Seven of these blades make the fan of a fog cannon, which the spray jets spin. Little power is available, and the fan should be cheap to make and to repair.
- Hub: a steel ring of 150 mm outside diameter and 50 mm axial width. The blade stands on it at 35 degrees to the plane of rotation.
- The fan turns inside a tapered drum, whose bore is at least 457 mm where the blades run.
- Speed is about 1,600 rpm. The air pushes on each blade with about 2 N.
- The finished fan is balanced.
- Chemical mist passes over it constantly.
- 1,400 a year.

At 2 N of air load a blade needs neither twist nor camber for strength, and flat blades come straight off the laser. The blank is 2 mm S235, 60 mm wide at the root and 72 mm at the tip, reaching a 210 mm radius. That leaves 18 mm or more to the drum.

Flat blades cost air, though. The tip runs 2.8 times as fast as the root at the same 35 degrees, so the angle can't suit the whole blade, and part of the jets' little power is lost. What the fan blows must be measured on the first one.

Spinning loads it more than air does. 0.14 kg at 145 mm radius and 168 rad/s pulls with about 570 N, on a root of 60 x 2 mm: 5 MPa.

The root edge is an arc, cut so that the blade meets the round hub along its whole width at 35 degrees. The weld has a gap of 0.5 mm at most to bridge, and all seven sit alike, which keeps the balancing short. At that angle the root takes 36 mm of the hub's 50. The tip follows the fan's circle, with 5 mm corners.

Bare S235 would rust in the mist. The fan is painted all over once it is welded and balanced, with a paint that withstands the spray chemicals.

The part in build123d (millimetres):

```python
"""Fan blade. x runs along the chord, y outward from the fan's axis."""

from math import cos, radians, sin, sqrt
from build123d import *

FAN_D = 420
FAN_HUB_D = 150
BLADE_PITCH = 35
BLADE_T = 2
BLADE_CHORD = (60, 72)

root, tip, pitch = BLADE_CHORD[0] / 2, BLADE_CHORD[1] / 2, radians(BLADE_PITCH)
on_hub = sqrt((FAN_HUB_D / 2) ** 2 - (root * cos(pitch) - BLADE_T / 2 * sin(pitch)) ** 2) + 0.1
on_tip = sqrt((FAN_D / 2) ** 2 - (tip * cos(pitch)) ** 2)
with BuildPart() as blade:
    with BuildSketch() as outline:
        with BuildLine():
            ThreePointArc((-root, on_hub), (0, FAN_HUB_D / 2 + 0.15), (root, on_hub))
            ThreePointArc((-tip, on_tip), (0, FAN_D / 2), (tip, on_tip))
            Line((root, on_hub), (tip, on_tip))
            Line((-root, on_hub), (-tip, on_tip))
        make_face()
        fillet(outline.vertices().group_by(Axis.Y)[-1], 5)
    extrude(amount=BLADE_T / 2, both=True)

result = blade.part
```
